Job: the wipeable lower shelf of a hospital robot, laid over a steel frame. Datum: centre of the frame's top face; x across, y along, millimetres.

- Frame: 721 × 447 outside, 25 deep; its sides must be hidden. Cross members 25 wide run along y at x ±95 and ±285.
- Posts, 25 square, rise at x ±348, y ±211.
- Guard legs, 10 round, rise at x ±318, y ±211, and at x ±348, y ±181. Each may sit 1.5 off along its rail. Two more stand exactly at x 0, y ±211.
- A wear plate, 616 × 360, lies on the shelf's floor. Its M4 screws go down at x ±266.5, y ±120.
- Beneath the plate, M8 bolts with 13 mm heads must pass at x ±165, y ±150.
- 50 kg of goods, which shouldn't slide off.
- Robot's width: 850 at most.
- 200 a year; €60,000 tools all eight covers.

One smooth skin without joints is easiest to wipe, and a one-sided forming tool suits the budget. The tray is 3 mm ABS, formed and then routed.

The floor lies straight on the frame, so the goods' weight passes through the sheet into the cross members. Round it a rim stands 25 above the frame and makes a well 22 deep, 632 × 376 at the top, with room for the wear plate. Outside, the skirt drops to 28 below the datum and covers the frame's sides. It measures 744 × 470 at its foot. Skirt and well lean 3 degrees for release.

The router opens 26.5 mm squares for the posts and slots of 10.5 × 13.5 for the guard legs, long along each rail. The two middle legs get round 10.5 mm holes, which centre their rails. In the floor are 4.5 mm holes for the plate's screws and 15 mm ones for the bolts.

CAD program (FreeCAD, mm):

```python
"""Lower tray. z = 0 is the skirt's foot; the datum, the frame's top face, lies at z = 28."""

import math
import FreeCAD as App
import Part
from FreeCAD import Vector

WALL = 3
DRAFT = 3
LEAN = math.tan(math.radians(DRAFT))
TUBE = 25
PAD_T = 8
RAIL_X = 165
RAIL_Z = 250
RAIL_TOP = RAIL_Z + TUBE
BOLT_HEAD_HOLE = 15
RACK_W = 744
RACK_L = 470
TRAY_R = 18
TRAY_EDGE = 6
LOWER_Z = 305
LOWER_H = 53
TRAY_WELL_W, TRAY_WELL_R, TRAY_FLOOR_EDGE = 632, 20, 5
LOWER_WELL_L = 376
POST_X = 348
POST_Y = 211
POST_HOLE = 26.5
POST_HOLE_R = 2
RACK_CROSS_XS = (-285, -95, 95, 285)
LINER_SCREW_Y = 120
RACK_FOOT_Y = 150
LINER_NUT_W = 12
BEARER_Z = RAIL_TOP + PAD_T
LOWER_FRAME_Z = BEARER_Z + TUBE
GUARD_IN = 30
GUARD_HOLE = 10.5
GUARD_SLIDE = 3  # slots in tray and frame give each leg so much travel, for a bent span that is up to 2.3 long or short
CLEAR = {3: 3.4, 4: 4.5, 5: 5.5, 6: 6.6, 8: 9}
UP = Vector(0, 0, 1)
SIDES = (1, -1)  # the robot's left, then its right


def at(x, y, z=0, turn=0):
    return App.Placement(Vector(x, y, z), App.Rotation(UP, turn))


def grid(dx, dy, z=0):
    return [at(i * dx / 2, j * dy / 2, z) for i in SIDES for j in SIDES]


def pair(dx, dy, z=0):
    return [at(i * dx / 2, i * dy / 2, z) for i in SIDES]


def raised(places, height):
    return [at(0, 0, height) * p for p in places]


def within(frames, places):
    return [f * p for f in frames for p in places]


POSTS = grid(2 * POST_X, 2 * POST_Y)
LINER_HOLES = grid(2 * RACK_CROSS_XS[-1] - TUBE - LINER_NUT_W, 2 * LINER_SCREW_Y)
STANCHIONS = pair(0, 2 * POST_Y)
LONG_GUARD, SHORT_GUARD = 2 * (POST_X - GUARD_IN), 2 * (POST_Y - GUARD_IN)
GUARD_LEGS = grid(LONG_GUARD, 2 * POST_Y) + within(grid(2 * POST_X, SHORT_GUARD), [at(0, 0, 0, 90)])  # x along the guard
RACK_BOLT_HOLES = grid(2 * RAIL_X, 2 * RACK_FOOT_Y)  # under the lower liner, so that the rack comes off whole


def placed(shape, places):
    return [shape.transformed(p.toMatrix()) for p in places]


def holes(places, d, depth):
    """Holes down from each place."""
    return placed(Part.makeCylinder(d / 2, depth, Vector(0, 0, -depth)), places)


def rounded_wire(arcs):
    """A closed wire through the arcs, joined by straight lines."""
    edges = []
    for arc, following in zip(arcs, arcs[1:] + arcs[:1]):
        start = arc.valueAt(arc.LastParameter)
        end = following.valueAt(following.FirstParameter)
        edges += [arc, Part.LineSegment(start, end).toShape()]
    return Part.Wire(edges)


def outline(z, width, length, radius, less=0):
    """A rounded rectangle at height z, drawn in by less on every side."""
    r = radius - less
    x, y = width / 2 - radius, length / 2 - radius
    corners = ((x, y), (-x, y), (-x, -y), (x, -y))
    return rounded_wire([
        Part.makeCircle(r, Vector(cx, cy, z), UP, 90 * i, 90 * (i + 1))
        for i, (cx, cy) in enumerate(corners)
    ])


def slot(travel, d):
    return rounded_wire([
        Part.makeCircle(d / 2, Vector(travel / 2, 0, 0), UP, -90, 90),
        Part.makeCircle(d / 2, Vector(-travel / 2, 0, 0), UP, 90, 270),
    ])


def edges_along_x(shape, z, y_min, y_max):
    """The long edges centred on x = 0 at height z."""
    found = []
    for e in shape.Edges:
        c = e.CenterOfMass
        if e.Length > 100 and abs(c.x) < 1 and abs(c.z - z) < 1 and y_min < c.y < y_max:
            found.append(e)
    return found


PAST = 10


def tray_skin(height, floor, well, inset=0, past=0):
    """A tray on z = 0: skirt, rim and well."""
    rim = height - inset
    skin = Part.makeLoft([outline(z, RACK_W, RACK_L, TRAY_R, inset + z * LEAN) for z in (-past, rim)], True, True)
    skin = skin.makeFillet(TRAY_EDGE - inset, edges_along_x(skin, rim, -RACK_L, RACK_L))
    hollow = Part.makeLoft(
        [outline(z, TRAY_WELL_W, well, TRAY_WELL_R, (height - z) * LEAN - inset) for z in (floor - inset, rim + 1)],
        True, True)
    skin = skin.cut(hollow)
    for z, radius in ((rim, TRAY_EDGE - inset), (floor - inset, TRAY_FLOOR_EDGE + inset)):
        skin = skin.makeFillet(radius, edges_along_x(skin, z, 0, POST_Y))
    return skin


LOWER_TRAY = (LOWER_H, LOWER_FRAME_Z + TUBE + WALL - LOWER_Z, LOWER_WELL_L)


def tray_shell(shape):
    return tray_skin(*shape).cut(tray_skin(*shape, WALL, PAST))


tray = tray_shell(LOWER_TRAY)

down = Vector(0, 0, -2 * WALL)
post_hole = Part.Face(outline(0, POST_HOLE, POST_HOLE, POST_HOLE_R)).extrude(down)
guard_slot = Part.Face(slot(GUARD_SLIDE, GUARD_HOLE)).extrude(down)

cutters = placed(post_hole, raised(POSTS, LOWER_H))
cutters += placed(guard_slot, raised(GUARD_LEGS, LOWER_H))
cutters += holes(raised(STANCHIONS, LOWER_H), GUARD_HOLE, 2 * WALL)
cutters += holes(raised(LINER_HOLES, LOWER_TRAY[1]), CLEAR[4], WALL + 1)
cutters += holes(raised(RACK_BOLT_HOLES, LOWER_TRAY[1]), BOLT_HEAD_HOLE, WALL + 1)

result = tray.cut(cutters)
Part.show(result)
```
